Each finger of a powered hand turns about a block fixed to the palm frame. Eight blocks are needed a year. Datum: knuckle spindle, x toward the fingertip, z toward the back of the hand.

1. Spindle: 3 mm. The finger's fork leaves 8.2 mm between its lugs.
2. A worm wheel, 14 mm across and 4 mm wide, sits still on the spindle. A 2 mm pin at x 3.0, z −2.5 keeps it from turning against 0.8 N m.
3. The finger's gear bracket reaches down to z −5.85 between x −14.4 and −5.
4. Palm frame: face at z −3.5, with two guides 9.04 mm apart and 1.5 mm deep, from x −22.5 to −16.5. M2 threads at x −19.5, y ±2.55.
5. At 90° of bend the finger's flat stop arrives at x 5.4, between z −6.5 and −9.
6. A 0.8 mm rope, pulling 50 N, rises at x −5.5, y 3.6 on either side and winds on a 4.9 mm radius. Its end sleeve is 2 x 1.6 mm.

The finger's bracket leaves no room behind the spindle, so the block passes beneath it: a low sole, 11 mm wide and 2.8 mm thick, joins the head to the tail. Its weakest section is at the rope holes, where 0.8 N m gives about 85 MPa. I mill it from above, from below and from the side in 7075, which yields at about six times that and so leaves a reserve for knocks. The head's front overhangs the toe by 1.2 mm, so only a cutter from the side gets in there. No such cutter can leave a sharp inner corner, so the one at x 3.8, z −6.2 has a 1 mm radius, for a 2 mm cutter. It runs out on the toe 0.2 mm short of the front, and the finger's stop doesn't touch it.

The head is 8 mm wide and rounded at 4.9 mm for the rope. A 4.1 mm slot takes the wheel between two cheeks, which hold the spindle and lock pin on both sides. The slot stops 1.8 mm above the underside, so the sole runs on unbroken below the wheel.

At the tail a 9 mm tenon fits the guides with 0.04 mm of play. It keeps the finger straight, and two sunk M2 screws hold the block down.

The sole runs forward to x 5.4 as a toe for the finger's stop. Rope holes on both sides let one block serve every finger, and their counterbores hide the end sleeve.

CAD program (CadQuery, mm):

```python
"""Knuckle block."""

import math
import cadquery as cq

RUNS = 0.04
LEAD_IN = 0.3
DIGIT_WHEEL_W = 4
DIGIT_WHEEL_D = 14
SPINDLE_D, LOCK_PIN_D, LOCK_PIN_R, LOCK_PIN_ANGLE = 3, 2, 3.9, -40
LOCK_PIN = (LOCK_PIN_R * math.cos(math.radians(LOCK_PIN_ANGLE)), LOCK_PIN_R * math.sin(math.radians(LOCK_PIN_ANGLE)))
BLOCK_W, HEAD_W, HEAD_R, BLOCK_FRONT, BLOCK_BOTTOM, BLOCK_BASE, BLOCK_STEP, BLOCK_TAIL, BLOCK_SEAT = 11, 8, 4.9, 3.8, -9, -6.2, -16.5, -22.5, -3.5
BLOCK_SCREW_X, BLOCK_SCREW_Y, BLOCK_SINK = -19.5, 2.55, 3.2
CORNER_R = 1  # between the head's front and the toe, where a 2 mm cutter comes in from the side
TENON_W = 9
TENON_H = 1.6
TUBE_Z0 = 5.4
TOE_X = TUBE_Z0
CORD_HOLE = 1
CORD_STOP = (2, 1.6)
BLOCK_CORD = (-5.5, 3.6)


def tangent(start, end):
    """The ends of the line that touches two circles (u, v, radius), given counter-clockwise; radius 0 is a corner."""
    (u, v, r), (p, q, s) = start, end
    out = math.atan2(q - v, p - u) - math.acos((r - s) / math.hypot(p - u, q - v))
    du, dv = math.cos(out), math.sin(out)
    return (u + r * du, v + r * dv), (p + s * du, q + s * dv)


def block(xs, ys, zs):
    return (
        cq.Workplane("XY")
        .box(abs(xs[1] - xs[0]), abs(ys[1] - ys[0]), abs(zs[1] - zs[0]), centered=False)
        .translate((min(xs), min(ys), min(zs)))
    )


WHEEL_SLOT, SLOT_END = (-DIGIT_WHEEL_W / 2 - 0.05, DIGIT_WHEEL_W / 2 + 0.05), -4.6
WHEEL_FLOOR = -DIGIT_WHEEL_D / 2 - 0.2  # a knuckle block's sole runs on unbroken under the wheel
SLOT_MOUTH = WHEEL_SLOT[1] + LEAD_IN  # half the width of the lead-in through which the wheel drops

base = (
    cq.Workplane("XZ")
    .polyline([
        (BLOCK_TAIL, BLOCK_BOTTOM),
        (TOE_X, BLOCK_BOTTOM),
        (TOE_X, BLOCK_BASE),
        (BLOCK_STEP, BLOCK_BASE),
        (BLOCK_STEP, BLOCK_SEAT),
        (BLOCK_TAIL, BLOCK_SEAT),
    ])
    .close()
    .extrude(BLOCK_W / 2, both=True)
    .edges("<X and <Z")
    .fillet(1)
)

front = tangent((BLOCK_FRONT, BLOCK_BASE, 0), (*LOCK_PIN, 2))
brow = tangent((*LOCK_PIN, 2), (0, 0, HEAD_R))
head = (
    cq.Workplane("XZ")
    .moveTo(-HEAD_R, BLOCK_BASE)
    .lineTo(BLOCK_FRONT, BLOCK_BASE)
    .lineTo(*front[1])
    .tangentArcPoint(brow[0], relative=False)
    .lineTo(*brow[1])
    .tangentArcPoint((-HEAD_R, 0), relative=False)
    .close()
    .extrude(HEAD_W / 2, both=True)
    .union(block((0, TOE_X), (-HEAD_W / 2, HEAD_W / 2), (BLOCK_BOTTOM, BLOCK_BASE)))  # with the toe under it, for the corner's radius
    .edges(cq.selectors.NearestToPointSelector((BLOCK_FRONT, 0, BLOCK_BASE)))
    .fillet(CORNER_R)
)

# The two cheeks that hold a digit's fixed wheel: slot, spindle hole and lock pin hole.
spindle_hole = cq.Workplane("XZ").circle((SPINDLE_D + RUNS) / 2).extrude(10, both=True)
lock_pin_hole = cq.Workplane("XZ").center(*LOCK_PIN).circle(LOCK_PIN_D / 2).extrude(10, both=True)
wheel_well = block((SLOT_END, 10), WHEEL_SLOT, (WHEEL_FLOOR, BLOCK_BASE)).edges("|Z and <X").fillet(1.5)
lead_in = (
    cq.Workplane("YZ")
    .polyline([(-SLOT_MOUTH, HEAD_R), (0, HEAD_R - SLOT_MOUTH), (SLOT_MOUTH, HEAD_R), (0, HEAD_R + SLOT_MOUTH)])
    .close()
    .extrude(HEAD_R, both=True)
)

knuckle = (
    base.union(head)
    .cut(block((-10, 10), WHEEL_SLOT, (BLOCK_BASE, 10)))
    .cut(spindle_hole)
    .cut(lock_pin_hole)
    .cut(wheel_well)
    .cut(lead_in)
)
for s in (-1, 1):
    knuckle = knuckle.cut(block((BLOCK_TAIL, BLOCK_STEP), (s * TENON_W / 2, s * BLOCK_W), (BLOCK_SEAT - TENON_H, BLOCK_SEAT)))

knuckle = (
    knuckle.faces("<Z")
    .workplane(origin=(0, 0, BLOCK_BOTTOM))
    .pushPoints([(BLOCK_CORD[0], s * BLOCK_CORD[1]) for s in (-1, 1)])
    .cboreHole(CORD_HOLE, CORD_STOP[0] + 0.1, CORD_STOP[1])  # the rope's stop lies in one of these
    .faces("<Z")
    .workplane(origin=(0, 0, BLOCK_BOTTOM))
    .pushPoints([(BLOCK_SCREW_X, s * BLOCK_SCREW_Y) for s in (-1, 1)])
    .cboreHole(2.2, 4.1, BLOCK_SINK)
)

result = knuckle
```
